One rotating shaft leaves the dry tank of an outdoor circuit breaker, through the front plate of its lid. This part holds the shaft's seals. Lengths run forward from the plate's outer face.

- Plate: mild steel, 6 mm thick, with a 34 mm hole on the shaft's axis. The joint must be airtight.
- Shaft: 30 mm across; it swings 38° to and fro, 10,000 times.
- Lip seal 30 x 40 x 7 mm, put in from the front.
- A V-ring VA 50 in front keeps off rain and dust. It grips a cylinder of 48 to 53 mm with a foot 5.5 mm long, from 15.5 to 21 mm, and its lip rests on a fixed wall at 22.5 mm.
- The mechanism's mounts and the shaft's bearings are lined up from the lip seal's seat.
- Room: 42 mm round the axis, up to the nearest mount. The plate's upper edge lies only 30 mm above the axis, and the weld must stay on the plate.
- Tank pressure up to 0.15 bar pushes the seal outward with 0.015 x 550 mm² = 8 N.
- -25 to +40 °C; 2,000 a year.

Two seals share this ring: the lip seal sits inside it, and the V-ring grips its outside.

It is turned from S235 hollow bar and welded to the lid's plate, which makes the joint airtight. The lip seal's seat is cut only after welding, because the heat would pull a finished bore out of round and out of line. Bearings and mechanism are then set from that same seat. It is masked when the lid is painted.

- **Outside 52 mm, length 21 mm.** The V-ring's foot finds support, and 1.5 mm remains to the wall on which its lip rests. Above the ring, 30 - 26 = barely 4 mm of plate is left, so the weld round it is a fillet with legs of 3 mm.
- **Seat 40 mm across, 7.5 mm deep.** The 7 mm seal lies 0.5 mm below the edge. A 0.5 mm chamfer leads it in.
- **Bore 34 mm.** It clears the shaft by 2 mm all round, and leaves a 3 mm shoulder against which the seal is pressed.
- **Wall.** 6 mm of steel stands round the seat.

CAD program (FreeCAD, mm):

```python
"""Seal housing."""

import FreeCAD as App
import Part
from FreeCAD import Vector

SEAL_D = 40
SEAL_SEAT = 7.5
SEAL_HOUSING_D = 52
SEAL_HOUSING_L = 21
SHAFT_PASS = 34


def half_section(*points):
    """(radius, height) points, to be revolved about Z."""
    corners = [Vector(radius, 0, height) for radius, height in points]
    return Part.Face(Part.makePolygon(corners + corners[:1]))


lead = 0.5
housing = half_section(
    (SHAFT_PASS / 2, 0),
    (SEAL_HOUSING_D / 2 - lead, 0),
    (SEAL_HOUSING_D / 2, lead),
    (SEAL_HOUSING_D / 2, SEAL_HOUSING_L - lead),
    (SEAL_HOUSING_D / 2 - lead, SEAL_HOUSING_L),
    (SEAL_D / 2 + lead, SEAL_HOUSING_L),
    (SEAL_D / 2, SEAL_HOUSING_L - lead),
    (SEAL_D / 2, SEAL_HOUSING_L - SEAL_SEAT),
    (SHAFT_PASS / 2, SEAL_HOUSING_L - SEAL_SEAT),
).revolve(Vector(0, 0, 0), Vector(0, 0, 1), 360)

result = housing
Part.show(result)
```
